Two air hoses, 6 mm outside, run along a robot's forearm to its gripper. Two of these parts close round the forearm and hold the hoses to it, so that neither slides. The forearm is a thin stainless tube, 16 mm in diameter with a 0.8 mm wall, which may not be drilled or dented. The hoses' centres lie 25 and 33 mm from the tube's axis, in one plane with it, as at the next holder. The forearm swings quickly over open food and is washed daily with hot water. At 40 robots a year this makes 80 parts; both should come from one drawing.

Eighty small parts a year with three round grooves don't pay for a mould, so they are printed in PA12 powder, then smoothed and sealed against food juice. Nylon is light and softer than the tube.

Each part is half of a split clamp and fits its twin turned over. The main groove is 16.1 mm across with 4 mm of wall round it. The hose grooves are 5.6 mm across, with 2.4 mm between them. Grooves of exactly the hose's 6 mm don't hold the hoses surely: the halves close by only 0.1 mm before they seat on the tube, and a powder print can stray by 0.2 mm, so a hose may slide. Grooves of 5.6 mm squeeze each hose by 0.4 + 0.1 = 0.5 mm, and a groove printed 0.2 mm too wide still leaves 0.3 mm.

Two M4 screws with lock nuts draw the halves together, 16 mm to each side of the tube's axis; one stands between tube and hoses and so serves both. A 1 mm gap between the halves lets the screws press on the tube before the faces meet. The screws are tightened in turn, so that this gap stays even: the halves can rock on the tube, and 0.3 mm more gap at the screw beside the hoses opens the outer hose's groove by 0.3 × 33 / 16 = 0.6 mm, which frees the hose. At 16 mm long, the clip spreads that grip along the thin wall.

The part in build123d (millimetres):

```python
"""Hose clip."""

from math import radians, sin, tan
from build123d import *

ARM_D = 50
ROD_D = 16
HOSE_D = 6
HOSE_PRESS = 0.4  # on the diameter; the halves add 0.1 as they close on the tube
CLIP_T = 7.5
CLIP_GAP = 1
CLIP_SCREW = 8
CLIP_HOSES = (17, 25)
ARM_CLIP_SCREW = 51
CLEAR = {3: 3.4, 4: 4.5, 5: 5.5, 6: 6.6, 8: 9, 10: 11, 12: 13.5}
DOWN = (Align.CENTER, Align.CENTER, Align.MAX)
X, Y, Z = Vector(1, 0, 0), Vector(0, 1, 0), Vector(0, 0, 1)


def at(origin, z=Z, x=None):
    """The place whose Z axis points along z."""
    z = Vector(z).normalized()
    return Plane(origin, x or (X if abs(z.X) < 0.9 else Y), z).location


def rounded_wire(points):
    """A closed wire through corners (x, y) or (x, y, radius)."""
    spots, ends = [Vector(*p[:2]) for p in points], []
    for k, corner in enumerate(spots):
        radius = points[k][2] if len(points[k]) > 2 else 0
        back, on = (spots[k - 1] - corner).normalized(), (spots[(k + 1) % len(spots)] - corner).normalized()
        half = radians(back.get_angle(on)) / 2
        crown = corner + (back + on).normalized() * (radius / sin(half) - radius) if radius else None
        ends.append((corner + back * (radius / tan(half)), crown, corner + on * (radius / tan(half))))
    edges = []
    for (start, crown, end), (after, _, _) in zip(ends, ends[1:] + ends[:1]):
        edges += [Edge.make_three_point_arc(start, crown, end)] if crown is not None else []
        edges += [Edge.make_line(end, after)] if (after - end).length > 1e-6 else []
    return Wire(edges)


def outline(*points):
    """A sketch through corners (x, y) or (x, y, radius), facing +Z."""
    area = sum(a[0] * b[1] - a[1] * b[0] for a, b in zip(points, points[1:] + points[:1]))
    return Face(rounded_wire(points if area > 0 else points[::-1]))


def drill(d, depth):
    """A hole down from each current place."""
    Cylinder(d / 2, depth, align=DOWN, mode=Mode.SUBTRACT)


def clip_screws(d, *more):
    """Where a clip's screws stand, from the middle of its tube."""
    return [-d / 2 - CLIP_SCREW] + [d / 2 + x for x in (CLIP_SCREW, *more)]


CLIP_SCREWS = [clip_screws(ROD_D), clip_screws(ARM_D, ARM_CLIP_SCREW)]
d = ROD_D
hoses = CLIP_HOSES
screws = CLIP_SCREWS[0]

r = d / 2
start, end = screws[0] - 6, r + hoses[1] + 6
with BuildPart() as piece:
    with BuildSketch():
        Circle(r + 4)
        add(outline((start, 0), (end, 0), (end, CLIP_T, 3), (start, CLIP_T, 3)))
        Circle(r + 0.05, mode=Mode.SUBTRACT)
        with Locations(*[(r + x, 0) for x in hoses]):
            Circle((HOSE_D - HOSE_PRESS) / 2, mode=Mode.SUBTRACT)
        with Locations((0, CLIP_GAP / 2)):
            Rectangle(3 * end, 2 * d, align=(Align.CENTER, Align.MAX), mode=Mode.SUBTRACT)
    extrude(amount=8, both=True)
    with Locations(*[at((x, CLIP_T, 0), Y) for x in screws]):
        drill(CLEAR[4], CLIP_T)

result = piece.part
```
